A ball valve's body is open at one end, and this piece closes it, backs the second seat and receives the tube. Distances run from the ball's centre: the body has an M32 × 1.5 inside thread from 8 to 21.2 mm and a flat end at 22 mm, with a 1 mm thick gasket in a 0.8 mm deep recess there; the seat is 25 mm across and must be backed at 14.5 mm, around a 16 mm flow bore. The outer end is a standard 1 inch twin-ferrule port, 1-5/16-20 UN, ending at 55.3 mm with the tube stopping at 36.5 mm; the tube nut reaches in to 46.9 mm and advances 1.6 mm, fitters use a 38.1 mm spanner, pressure is 138 bar with a 207 bar test, and the yearly need is 8,000.

Seat spacing is what this piece must fix, so it screws home until its shoulder meets the body at 22 mm. Seat pocket and shoulder are cut in one chucking, which keeps the 7.5 mm between them true.

At the 207 bar test the pressure inside the 35 mm recess pushes with 962 mm² × 20.7 MPa = 20 kN. The thread engages over about 8 mm past its lead-in, and half of that cylinder in shear gives about 50 MPa, well within 316.

A 29.8 mm neck behind the thread gives the tool a run-out and lets the shoulder seat fully. The 38.1 mm hexagon, 12.5 mm long, tightens the cap and holds it while the tube nut is turned. It also gives the casting a place to be gripped. The piece is investment cast, turned from both ends and passivated.

CAD program (CadQuery, mm):

```python
"""End cap. Origin at the ball centre, tube end toward +Y."""

from math import cos, radians, tan
import cadquery as cq

HALF_LENGTH = 67.5  # ball centre to each nut's face
HEX = 38.1  # nuts, body and cap
HEX_CHAMFER = 30
SOCKET_D, INSERTION, SOCKET_FLOOR = 25.6, 31, 20
PORT_THREAD = 33.34
PORT_THREAD_LENGTH = 16
PORT_SETBACK, PORT_LENGTH, PORT_NECK_D, PORT_RUN_OUT = 12.2, 20.8, 31.4, 2
CONE_D, CONE_ANGLE = 28.8, 20
BREAK = 0.3
LEAD = 1
BORE_D = 16
SEAT_D = 25
POCKET_RIM = 9.6
POCKET_FLOOR = 14.5
BODY_END = 22
CAP_THREAD = 32
CAP_NECK_D, CAP_NECK = 29.8, 3.15
PORT_END = HALF_LENGTH - PORT_SETBACK
HEX_FACE = PORT_END - PORT_LENGTH


def run(rise, angle):
    return rise * tan(radians(angle))


def hex_ends(af, start, end):
    """What the lathe leaves of a hexagon: its corners chamfered at both ends."""
    over = af * 1.16
    step = run((over - af + BREAK) / 2, HEX_CHAMFER)
    return [(af - BREAK, start), (over, start + step), (over, end - step), (af - BREAK, end)]


PORT_OUTSIDE = [(PORT_THREAD - 2 * LEAD, PORT_END), (PORT_THREAD, PORT_END - LEAD), (PORT_THREAD, PORT_END - PORT_THREAD_LENGTH),
                (PORT_NECK_D, PORT_END - PORT_THREAD_LENGTH - PORT_RUN_OUT), (PORT_NECK_D, HEX_FACE)]
THROAT = HALF_LENGTH - INSERTION - run((SOCKET_D - BORE_D) / 2 - BREAK, SOCKET_FLOOR)
PORT_INSIDE = [(CONE_D, PORT_END), (SOCKET_D, PORT_END - run((CONE_D - SOCKET_D) / 2, 90 - CONE_ANGLE)),
               (SOCKET_D, HALF_LENGTH - INSERTION), (BORE_D + 2 * BREAK, THROAT), (BORE_D, THROAT - 2 * BREAK)]
POCKET = [(SEAT_D + 2 * BREAK, POCKET_RIM), (SEAT_D, POCKET_RIM + BREAK), (SEAT_D, POCKET_FLOOR), (BORE_D, POCKET_FLOOR)]
CAP_SPIGOT = [(CAP_THREAD - 2 * LEAD, POCKET_RIM), (CAP_THREAD, POCKET_RIM + LEAD), (CAP_THREAD, BODY_END - CAP_NECK),
              (CAP_NECK_D, BODY_END - CAP_NECK), (CAP_NECK_D, BODY_END)]


def solid(outline):
    """The solid that an outline, filled to the axis, sweeps about the Y axis."""
    points = [(0, outline[0][1]), *[(d / 2, at) for d, at in outline], (0, outline[-1][1])]
    return cq.Workplane("XY").polyline(points).close().revolve(360, (0, 0, 0), (0, 1, 0))


def hexagon(af, start, end):
    """A hexagon along Y with chamfered corners."""
    return (
        cq.Workplane("XZ", origin=(0, start, 0))
        .polygon(6, af / cos(radians(30)))
        .extrude(start - end)  # the plane's normal is -Y
        .intersect(solid(hex_ends(af, start, end)))
    )


result = (
    hexagon(HEX, BODY_END, HEX_FACE)
    .union(solid(CAP_SPIGOT))
    .union(solid(PORT_OUTSIDE))
    .cut(solid(POCKET + PORT_INSIDE[::-1]))
)
```
